- Right arm of a toy dinosaur with a robot look. The winding key passes through its shoulder.
- Datum: winding axis, X forward, Y up; Z 0 lies 0.1 mm outside the body's flank.
- Body slots: 1.8 mm along X by 5.9 mm along Y, centred at X -9.25 and X +8.45. Behind each, on the side away from the axis, a rib ends at Z -6.2 and can be hooked under. The motor's lid lies across both at Z -8.
- Key: 5.8 mm stem on the axis. Its grip sweeps a 12.5 mm radius from Z 13.5 outward.
- Behind the shoulder, the edge of the moving leg comes within 10.5 mm of the axis. Below the forearm, the leg's knee, 8.8 mm in radius, comes nearest with its centre at X -3.4, Y -19.8.
- A child clips it on and may pull it off; it may also be used to lift the 110 g toy.
- It does not move or grip anything.
- Quantity: 100,000 a year.

The arm only has to look right and clip on, so it is one hollow ABS moulding with 1.3 mm walls, open toward the body. The wrist's face and the hose at its ribs are about 2 mm thick. The shoulder's cap is thickest, up to 2.8 mm by the key's hole, and it sets the cooling time.

- Two hooks, 5.6 mm wide and about 1 mm thick, reach under the ribs. Each gives 0.5 mm on the way in: 1.5 × 1.25 × 0.5/6.6² = 2 % strain, which ABS stands for the odd refit. A 57° ramp lets them out again. The hooks end at Z -7.8, 0.2 mm short of the motor's lid, so they cannot be longer.
- The hooks stand at the very edge of the shoulder, so their barbs lie outside its outline. The cavity can then form the catching faces from above, without a side core.
- The hole for the key is 8.4 mm or wider, so the turning stem never rubs.
- The shoulder's cap has a 10 mm radius, which clears the leg by about 0.5 mm. Its top is at 7.3 mm, 6.2 mm under the key's grip.
- A ribbed hose for a forearm, a bolted wrist and two claws give the machine look. The hose's ribs pass the knee by only 0.4 mm, so the hose must not grow toward the leg.

CAD program (CadQuery, mm):

```python
"""Right arm."""

import math
import cadquery as cq

DRAFT = 1.0
ARM_WALL = 1.3
SHOULDER_R, SHOULDER_TOP, CAP_R, CAP_TOP, CAP_ANGLE, ARM_HOLE_D = 9.2, 5.8, 10, 7.3, 25, 8.4
SHOULDER_EDGE = 3  # below its domed cap the shoulder is a flat disc
ELBOW_AT, ELBOW_R, HOSE_CORE_R, HOSE_AXIS, HOSE_RIB_R, HOSE_RIB_PITCH = cq.Vector(13.8, -4), 10.2, 3.3, 2, 1.15, 2.05  # the forearm is a ribbed hose
WRIST_AT, WRIST_R, WRIST_TOP, WRIST_BOSS_R, WRIST_BOSS_TOP = cq.Vector(24.2, -14.2), 6.3, 6.8, 2.6, 8.6
CLAWS, CLAW_R, CLAW_TOP = [[(27, -11.5), (32, -6.7), (37.5, -5.4)], [(28, -13.8), (34.5, -14.4), (38.9, -17.6)]], 2.9, 5
HOOK_W, HOOK_T, HOOK_L, HOOK_BARB, HOOK_NOSE, HOOK_RELEASE = 5.6, 1, 6.2, 0.6, 1.6, 57
HOOK_CREST = HOOK_L + HOOK_BARB / math.tan(math.radians(HOOK_RELEASE))
HOOKS = [(-1, CAP_R), (1, SHOULDER_R)]  # side and reach of the two hooks
UP = cq.Vector(0, 0, 1)


def polar(reach, angle):
    return cq.Vector(reach * math.cos(math.radians(angle)), reach * math.sin(math.radians(angle)))


def lean(length, angle=DRAFT):
    """What a drafted face gains over that length."""
    return length * math.tan(math.radians(angle))


def upright(at, x_dir):
    """A plane through a point with its local Y along Z."""
    return cq.Plane(origin=at, xDir=x_dir, normal=x_dir.cross(UP))


def polygon(plane, corners):
    """A closed outline through corners; a third number rounds that corner."""
    points, path = [cq.Vector(*c[:2]) for c in corners], cq.Workplane(plane)
    for i, (point, corner) in enumerate(zip(points, corners)):
        before, after = (points[i - 1] - point).normalized(), (points[(i + 1) % len(points)] - point).normalized()
        half, radius = before.getAngle(after) / 2, corner[2] if len(corner) > 2 else 0
        start, end = point + before * (radius / math.tan(half)), point + after * (radius / math.tan(half))
        path = path.lineTo(start.x, start.y) if i else path.moveTo(start.x, start.y)
        if radius:
            middle = point + (before + after).normalized() * (radius / math.sin(half) - radius)
            path = path.threePointArc((middle.x, middle.y), (end.x, end.y))
    return path.close()


def turned(profile, plane="XZ", arc=360):
    """A body of revolution; a third number rounds that corner of the profile."""
    return polygon(plane, profile).revolve(arc, (0, 0, 0), (0, 1, 0))


def claw(points, r, top, edge):
    """A drafted finger along an arc, from Z = -1 to top, with round ends and its top rounded by edge."""
    first, middle, last = [cq.Vector(*p) for p in points]
    arc = cq.Edge.makeThreePointArc(first, middle, last)
    centre, bend_r = arc.arcCenter(), arc.radius()
    tip = r - lean(top + 1)
    section = [(-r, -1), (r, -1), (tip, top, edge), (-tip, top, edge)]
    half = [(0, -1), (r, -1), (tip, top, edge), (0, top)]
    root, end = upright(first, first - centre), upright(last, centre - last)
    finger = polygon(end, section).revolve(math.degrees(arc.Length() / bend_r), (bend_r, 0, 0), (bend_r, 1, 0))
    return finger.union(turned(half, root, 180)).union(turned(half, end, 180))


def hose_line():
    start, bend = ELBOW_AT + polar(ELBOW_R, 172), ELBOW_AT + polar(ELBOW_R, 270)
    return (
        cq.Workplane("XY")
        .moveTo(start.x, start.y)
        .threePointArc(ELBOW_AT + polar(ELBOW_R, 225), bend)
        .lineTo(WRIST_AT.x - 2, WRIST_AT.y)
        .wire()
    )


def arch(half, plane):
    """The round-topped outline of the forearm's hose, open below."""
    return (
        cq.Workplane(plane)
        .moveTo(half, -1)
        .lineTo(half, HOSE_AXIS)
        .threePointArc((0, HOSE_AXIS + half), (-half, HOSE_AXIS))
        .lineTo(-half, -1)
    )


def arm_body(wall=0.0):
    """Shoulder, hose, wrist and claws; with wall, the room inside them."""
    line = hose_line()
    curve = line.val()
    steps = [s * HOSE_RIB_PITCH / curve.Length() for s in range(11)]
    frames = [upright(curve.positionAt(u), UP.cross(curve.tangentAt(u))) for u in steps]
    body = turned([(0, -1), (SHOULDER_R - wall + 0.05, -1), (SHOULDER_R - wall - 0.15, SHOULDER_TOP - wall, SHOULDER_EDGE - wall), (0, SHOULDER_TOP - wall)])
    body = body.union(arch(HOSE_CORE_R - wall, frames[0]).close().sweep(line))
    for points in CLAWS:
        body = body.union(claw(points, CLAW_R - wall, CLAW_TOP - wall, CLAW_R - wall - 0.3))
    if wall:
        wrist = [(0, -1), (WRIST_R - wall, -1), (WRIST_R - wall - 0.15, WRIST_TOP - 1.9, 0.5), (1.3, WRIST_TOP - 1.9), (1.2, WRIST_BOSS_TOP - wall), (0, WRIST_BOSS_TOP - wall)]
    else:
        wrist = [(0, -1), (WRIST_R, -1), (WRIST_R - 0.15, WRIST_TOP, 1.4), (WRIST_BOSS_R + 1.1, WRIST_TOP), (WRIST_BOSS_R + 0.8, WRIST_TOP - 0.6), (WRIST_BOSS_R + 0.05, WRIST_TOP - 0.6),
                 (WRIST_BOSS_R, WRIST_BOSS_TOP, 1), (0, WRIST_BOSS_TOP)]
        hoop_r = HOSE_CORE_R - 0.35
        hoops = [
            cq.Workplane("XY", origin=frame.toWorldCoords((hoop_r, -1)))
            .circle(HOSE_RIB_R)
            .sweep(arch(hoop_r, frame).wire())
            .val()
            for frame in frames[1:]
        ]
        body = body.union(cq.Workplane("XY").newObject(hoops))
        cap = turned([(0, -1), (CAP_R + 0.05, -1), (CAP_R - 0.15, CAP_TOP, 5.8), (0, CAP_TOP)], arc=180)
        body = body.union(cap.rotate((0, 0, 0), (0, 0, 1), CAP_ANGLE))
    return body.union(turned(wrist).translate(WRIST_AT))


def hook(side, reach):
    """A snap hook that goes into a slot of the flank."""
    crest, end = reach + HOOK_BARB + 0.05, -HOOK_L - HOOK_NOSE
    profile = [(reach - HOOK_T - 0.3, 0), (reach - HOOK_T + 0.1, -HOOK_L), (reach - 0.6, end), (reach - 0.1, end), (crest, -HOOK_CREST - 0.15), (crest, -HOOK_CREST), (reach + 0.05, -HOOK_L), (reach - 0.05, 0)]
    blade = cq.Workplane("XZ").polyline([(side * x, z) for x, z in profile]).close().extrude(HOOK_W / 2, both=True)
    tip = HOOK_W / 2 - lean(-end)
    flanks = cq.Workplane("YZ").polyline([(-HOOK_W / 2, 0), (HOOK_W / 2, 0), (tip, end), (-tip, end)]).close().extrude(20, both=True)
    return blade.intersect(flanks)


below = cq.Workplane("XY").box(120, 120, 5).translate((0, 0, -2.5))
arm = arm_body().cut(below).cut(arm_body(ARM_WALL))
for side, reach in HOOKS:
    arm = arm.union(hook(side, reach))

hole_l = CAP_TOP  # from Z = 1 to 1 above the cap
arm = arm.cut(cq.Workplane(obj=cq.Solid.makeCone(ARM_HOLE_D / 2, ARM_HOLE_D / 2 + lean(hole_l, 2 * DRAFT), hole_l, cq.Vector(0, 0, 1), UP)))

result = arm
```
